- Shuts the underside of a drone's hollow arm, so that three motor leads of 0.75 mm stay inside and keep cool.
- Datum: x along the arm from its hinge axis; heights from the arm's lower edge.
- Channel: 8.6 mm wide inside at x 6, narrowing evenly to 7.0 at x 48, then to 6.7 at x 52. From a sharp corner there, each wall splays at 21° into the pod.
- Ribs inside end 1.0 above the edge at x 11, 25.5 and 40.
- A washer 12.4 across lies under the hinge, at most 0.2 below the edge.
- Motor pod: round, centred at x 63, inside radius about 7.8. A leg fills it from x 65 outward.
- Screw boss in the pod: x 58.6, ending 0.9 above the edge, for a 1.4 screw with a head 2.7 across and 1.16 high.
- Left and right arms are mirror images and should share one cover.
- 800,000 a year.

One screw and no clips is the aim, since there are four of these on every aircraft. The cover is a 1.0 mm ABS strip with a round cap at the pod end. It lies on the ends of the arm's ribs, flush with the lower edge. The hinge washer lies close under the root end, so it can't drop out, and the screw at x 58.6 holds the other end.

The strip is 0.1 to 0.2 mm clear of the channel's walls on each side. Its two inner corners close to x 52 have a radius of only 2, because the channel's corners there are sharp. Rounds of 12.1 mm would make the strip 6.87 wide in a channel of 6.74, and it would jam by about 0.07 on each side. With a radius of 2 it is 6.50 wide there, which leaves 0.12 clear. Four slots of 9.2 x 4.4 mm let air reach the leads. The cap stands 1.5 mm below the arm, which hides the 1.16 mm screw head in its counterbore.

The whole piece is symmetric about the arm's centre line, so a single mould serves left and right, front and rear.

CAD program (FreeCAD, mm):

```python
"""Arm cover. A strip that shuts the lead channel, and the cap under the pod. Its root end lies just above the hinge washer.
z = 0 is the arm's top, 11.8 above its lower edge."""

import math
import FreeCAD as App
import Part
from FreeCAD import Vector

WALL = 0.9
PIN_DRAFT = 0.6
CLEARANCE = 1.6
COUNTERBORE = 3.0
POST = 5.0
ARM_LENGTH, ARM_DEPTH, ARM_ROOT_HALF, ARM_TIP_HALF = 63, 11.8, 5.3, 4.3
ROOT_R = 6.3
FLARE = (11, 3, 7.4)  # starts and ends so far from the rotor's axis, and half its width there
FLARE_ROUND = 0.9  # radius where it starts; the strip's inset of 1.1 makes it 2, which clears the channel's sharp corner
POD_R = 8.8
LEG_TOP = [(9.4, 6.1, 4.5), (2, 6.6, 1)]  # half outlines from the rotor's axis outward
COVER_SCREW, COVER_T, CAP_HEIGHT = ARM_LENGTH - 4.4, 1.0, 1.5
COVER_SLOTS, COVER_SLOT = (14.5, 25, 35.5, 46), (9.2, 4.4)  # let the motor's leads cool
SIDE_WALL = 1.15


def tan(angle):
    return math.tan(math.radians(angle))


def oblong(width, length, radius=0, at=(0, 0)):
    return [(at[0] + u * width / 2, at[1] + v * length / 2, radius) for u, v in ((1, -1), (1, 1), (-1, 1), (-1, -1))]


def outline(corners, z=0, inset=0):
    """A face at height z through counterclockwise corners (x, y, radius), drawn smaller by inset."""
    points, arcs = [Vector(x, y, z) for x, y, _ in corners], []
    for k, corner in enumerate(corners):
        before = (points[k] - points[k - 1]).normalize()
        after = (points[(k + 1) % len(points)] - points[k]).normalize()
        turn = math.atan2(before.cross(after).z, before.dot(after))
        inward = Vector(-before.y - after.y, before.x + after.x, 0).normalize()
        tip = points[k] + inward * (inset / math.cos(turn / 2))
        if corner[2]:
            radius = max(corner[2] - math.copysign(1, turn) * inset, 0.2)
            run, rise = radius * math.tan(abs(turn) / 2), math.copysign(radius * (1 / math.cos(turn / 2) - 1), turn)
            arcs.append([tip - before * run, tip + inward * rise, tip + after * run])
        else:
            arcs.append([tip])
    edges = []
    for arc, following in zip(arcs, [*arcs[1:], arcs[0]]):
        if len(arc) == 3:
            edges.append(Part.Arc(*arc).toShape())
        edges.append(Part.LineSegment(arc[-1], following[0]).toShape())
    return Part.Face(Part.Wire(edges))


def pin(d, root, tip, draft=PIN_DRAFT, x=0):
    """A drafted boss or core pin, d across at its tip."""
    wide, narrow = d / 2 + abs(tip - root) * tan(draft), d / 2
    start = Vector(x, 0, min(root, tip))
    if not draft:
        return Part.makeCylinder(narrow, abs(tip - root), start)
    return Part.makeCone(*((wide, narrow) if root < tip else (narrow, wide)), abs(tip - root), start)


def keep_below(shape, x):
    """The part of a shape on the root's side of x."""
    return shape.common(Part.makeBox(40, 40, 40, Vector(x - 40, -20, -30)))


def beam_half(x):
    """Half an arm's width at its lower edge, so far from the pivot."""
    return ARM_ROOT_HALF + (ARM_TIP_HALF - ARM_ROOT_HALF) * x / (ARM_LENGTH - POD_R)


def screw_well(root, top, x):
    """The counterbore and hole in a hollow post."""
    return pin(COUNTERBORE, root, top - WALL, x=x).fuse(pin(CLEARANCE, top - WALL, top + 1, 0, x))


def beam_plan(start=0):
    """It narrows toward the pod, and flares into it."""
    side = [(start, beam_half(start), 0), (ARM_LENGTH - FLARE[0], beam_half(ARM_LENGTH - FLARE[0]), FLARE_ROUND), (ARM_LENGTH - FLARE[1], FLARE[2], 0)]
    return [*[(x, -y, r) for x, y, r in side], *side[::-1]]


cap_end = ARM_LENGTH + LEG_TOP[1][0] - 0.2
cap = pin(2 * POD_R - 2, -ARM_DEPTH, -ARM_DEPTH - CAP_HEIGHT, 30, ARM_LENGTH)
cap = cap.fuse(pin(2 * (POD_R - WALL) - 0.5, -ARM_DEPTH, -ARM_DEPTH + COVER_T, 2, ARM_LENGTH))
cap = keep_below(cap, cap_end)

cover = outline(beam_plan(ROOT_R - 2), -ARM_DEPTH, WALL + 0.2).extrude(Vector(0, 0, COVER_T))
for x in COVER_SLOTS:
    cover = cover.cut(outline(oblong(*COVER_SLOT, 1.5, (x, 0)), -ARM_DEPTH).extrude(Vector(0, 0, 2)))
cover = cover.fuse(cap).removeSplitter()
hollow = pin(2 * (POD_R - WALL) - 2.6, 0, -ARM_DEPTH - CAP_HEIGHT + COVER_T, 2, ARM_LENGTH)
cover = cover.cut(keep_below(hollow, cap_end - SIDE_WALL))
cover = cover.fuse(pin(POST, -ARM_DEPTH - 1, -ARM_DEPTH + WALL, x=COVER_SCREW)).removeSplitter()
cover = cover.cut(screw_well(-ARM_DEPTH - 2, -ARM_DEPTH + WALL, COVER_SCREW))

result = cover.removeSplitter()
Part.show(result)
```
